Please design the bracket that carries one end of a tilt screw on the side of a welding positioner. Each machine has one at the front and one at the rear, 300 a year in all; I'd like one part for both.

The datum is the side plate's outer face, the bearing's mounting face and the screw's axis. The axis runs parallel to the plate, 77 mm out. The bearing is a UCFL205, 130 × 68 mm, with M12 bolts 99 mm apart, one above the other. The plate has M8 threads 80 and 108 mm inward of the mounting face, 45 mm above and below the axis.

The screw pushes outward along its axis with up to 3.6 kN.

Panel screws with 13.5 mm heads lie in the side plate and must come out with the brackets on. At the front one is 27 mm inward and 33 mm above the axis. At the rear two are 71 mm inward, 28 mm above and 73 mm below.

The thrust acts 77 mm from the plate, so bending decides the thickness. In the leg on the plate the moment is 3.6 kN × 73 mm = 263 N·m. Beside the front access hole 120 × 8 mm of steel remains, which gives 205 MPa; S355 yields at 355.

An angle, laser cut and bent once with a 15 mm inner radius, does the job without a weld. One leg lies on the side plate, 122 mm long, with four 9 mm holes. The other stands out 118 mm, far enough to back the whole bearing flange. It has a 46 mm hole for the shaft and two of 13.5 mm for the bolts.

The rear bracket is the same part turned over. So each one has the access holes for both ends, 15 mm across. The front one reaches 3.5 mm into the bend, which would pull it out of shape, so it is laser cut as a 6 mm pilot hole and drilled to 15 mm after bending. The lowest rear screw lies just past the edge, and its hole only nicks it. The outer corners are rounded to 12 mm.

The model, in CadQuery:

```python
"""Screw bracket."""

import math
import cadquery as cq


def sin(degrees):
    return math.sin(math.radians(degrees))


def cos(degrees):
    return math.cos(math.radians(degrees))


CLEAR = {3: 3.4, 4: 4.5, 5: 5.5, 6: 6.6, 8: 9, 10: 11, 12: 13.5}  # ISO 273 clearance holes
PIVOT_Z = 277
HALF_WIDTH = 185
TOP_Z = 291
BACK_Y, HEEL_Z, TOE_SLOPE = 300, 82, 56
PANEL_T = 2
LUG_HOLE = 9
LUG_IN, TOE_LUG = PANEL_T + LUG_HOLE, 91
FRONT_LUGS = [(LUG_IN, 23, -90), (LUG_IN, 200, -90), (74, TOP_Z - LUG_IN, 180)]  # (y, z) of the panels' screws in the machine; the third number isn't used here
REAR_LUGS = [(BACK_Y - LUG_IN, 195, 90), (BACK_Y - LUG_IN, 94, 90),
             (BACK_Y + TOE_LUG * sin(TOE_SLOPE) - LUG_IN * cos(TOE_SLOPE), HEEL_Z - TOE_LUG * cos(TOE_SLOPE) - LUG_IN * sin(TOE_SLOPE), 90 + TOE_SLOPE)]
UCFL_BOLTS = 99
SCREW_X, LEVER_DROP = -262, 110
SCREW_Z = PIVOT_Z - LEVER_DROP
BRACKET_T, BRACKET_R, BRACKET_H, BRACKET_OUT, BRACKET_CORNER = 8, 15, 135, 118, 12
BRACKET_LEG, BRACKET_HOLE, BRACKET_ROWS, BRACKET_SPAN = 122, 46, (80, 108), 90
BRACKET_Y = -16
REAR_BRACKET_Y = 360
BRACKET_AXIS = -HALF_WIDTH - SCREW_X
ACCESS_D = 15  # the panels' screws come out through the brackets
FRONT_ACCESS = (FRONT_LUGS[1][0] - BRACKET_Y, FRONT_LUGS[1][1] - SCREW_Z)
REAR_ACCESS = [(REAR_BRACKET_Y - y, SCREW_Z - z) for y, z, _ in REAR_LUGS[:2]]

BEND = BRACKET_T + BRACKET_R  # outer radius of the bend

bracket = (
    cq.Workplane("XY")
    .moveTo(0, BRACKET_LEG)
    .lineTo(0, BEND)
    .tangentArcPoint((-BEND, 0), relative=False)
    .lineTo(-BRACKET_OUT, 0)
    .lineTo(-BRACKET_OUT, BRACKET_T)
    .lineTo(-BEND, BRACKET_T)
    .tangentArcPoint((-BRACKET_T, BEND), relative=False)
    .lineTo(-BRACKET_T, BRACKET_LEG)
    .close()
    .extrude(BRACKET_H / 2, both=True)
    .edges("(|Y and <X) or (|X and >Y)")
    .fillet(BRACKET_CORNER)
)

bearing_holes = (
    cq.Workplane("XZ")
    .pushPoints([(-BRACKET_AXIS, 0)])
    .circle(BRACKET_HOLE / 2)
    .extrude(-BRACKET_T)
    .pushPoints([(-BRACKET_AXIS, side * UCFL_BOLTS / 2) for side in (-1, 1)])
    .circle(CLEAR[12] / 2)
    .extrude(-BRACKET_T)
)

leg_holes = (
    cq.Workplane("YZ")
    .pushPoints([(row, side * BRACKET_SPAN / 2) for row in BRACKET_ROWS for side in (-1, 1)])
    .circle(CLEAR[8] / 2)
    .extrude(-2 * BRACKET_T)
)

access_holes = (
    cq.Workplane("YZ")
    .pushPoints([FRONT_ACCESS, *REAR_ACCESS])
    .circle(ACCESS_D / 2)
    .extrude(-2 * BRACKET_T)
)

result = bracket.cut(bearing_holes).cut(leg_holes).cut(access_holes)
```
